A crawler's electronics box, open at the bottom and 92 × 145 mm outside, is bolted down on a welded, painted steel deck that isn't flat enough to seal on. This part goes between them, and 150 are needed a year. From the box's middle (x across, y along), M3 box screws, put in from below with bonded seals under their heads, pass at (±37.5, ±30), 3 mm pins at (±37.5, 10), and M4 screws into the deck at (±12, ±42). Motor leads rise at (-28.5, -60) and (28.5, 60) through soft sleeves 9 mm outside. A foam strip, 2 mm thick and 2.8 mm wide, runs 3.9 mm inside the box's edge and wants 30% squeeze. The pins stand 12 mm above the underside of the 6.35 mm deck and must still enter the box by 2.5 mm. Expect dust, splashes and frequent wiping, and a 150 N pull along y on the box.

What is needed is a flat, clean sealing face that the deck can't offer. A laser-cut plate of 304 gives it, polished and without paint to chip at the joint. The plate must be bedded on the deck in a film of flange sealant: all its holes lie inside the foam, and water that crept under it would rise through them into the box.

The plate has the box's outline, 92 × 145 mm, and is 3.04 mm thick. With the deck that makes 9.39 mm, so the pins still stand 2.6 mm into the box. A milled groove, 3.2 mm wide and 1.4 mm deep, squeezes the 2 mm foam by 30%. Then the box lands on metal, and its screws can't crush the foam further. Below the groove 1.64 mm of steel remains.

The pins' holes are drilled to 3.1 mm, since the pins place tray and box and share the 150 N pull. Screw holes have ordinary clearance, 3.4 and 4.5 mm. The lead holes are 10.7 mm, clear of the sleeves, and stay 1.6 mm inside the groove. A 0.4 mm chamfer breaks the upper edge.

The model, in build123d:

```python
"""Tray."""

from build123d import *

WHEELBASE = 120  # between the crawler's axles; the lead holes lie above them
CLEAR = {2: 2.4, 3: 3.4, 4: 4.5}  # clearance holes
DOWEL_X = 28.5
BOX_W, BOX_L, TRAY_T, TRAY_R = 92, 145, 3.04, 1.5
TRAY_EDGE = 0.4  # the seam between walls and tray
DOWELS = [(x, y) for x in (-DOWEL_X, DOWEL_X) for y in (-WHEELBASE / 2, WHEELBASE / 2)]
WIRE_HOLES, WIRE_HOLE_D = [DOWELS[0], DOWELS[-1]], 10.7  # over two hollow dowels in the deck, through which the motor leads rise
TRAY_SCREWS = [(x, y) for x in (-12, 12) for y in (-42, 42)]
FIXING_X = 37.5
BOX_SCREWS = [(x, y) for x in (-FIXING_X, FIXING_X) for y in (-30, 30)]  # from below, through the deck
BOX_PINS = [(x, 10) for x in (-FIXING_X, FIXING_X)]  # place tray and box, one way round only
PIN_HOLE = 3.1
GROOVE_W = 3.2
GROOVE_T = 1.4
GROOVE_INSET = 3.9
GROOVE_R = 3


def gasket_band(width):
    """A band on the line of the tray's groove."""
    with BuildSketch(mode=Mode.PRIVATE) as band:
        for grow, mode in ((width, Mode.ADD), (-width, Mode.SUBTRACT)):
            RectangleRounded(BOX_W - 2 * GROOVE_INSET + grow, BOX_L - 2 * GROOVE_INSET + grow, GROOVE_R + grow / 2, mode=mode)
    return band.sketch


groove = gasket_band(GROOVE_W)
with BuildPart() as tray:
    with BuildSketch():
        RectangleRounded(BOX_W, BOX_L, TRAY_R)
        with Locations(*WIRE_HOLES):
            Circle(WIRE_HOLE_D / 2, mode=Mode.SUBTRACT)
    extrude(amount=TRAY_T)
    chamfer(tray.edges().group_by(Axis.Z)[-1], TRAY_EDGE)
    for places, d in ((TRAY_SCREWS, CLEAR[4]), (BOX_SCREWS, CLEAR[3]), (BOX_PINS, PIN_HOLE)):
        with Locations(*places):
            Hole(d / 2)
    extrude(Pos(0, 0, TRAY_T - GROOVE_T) * groove, amount=GROOVE_T, mode=Mode.SUBTRACT)

result = tray.part
```
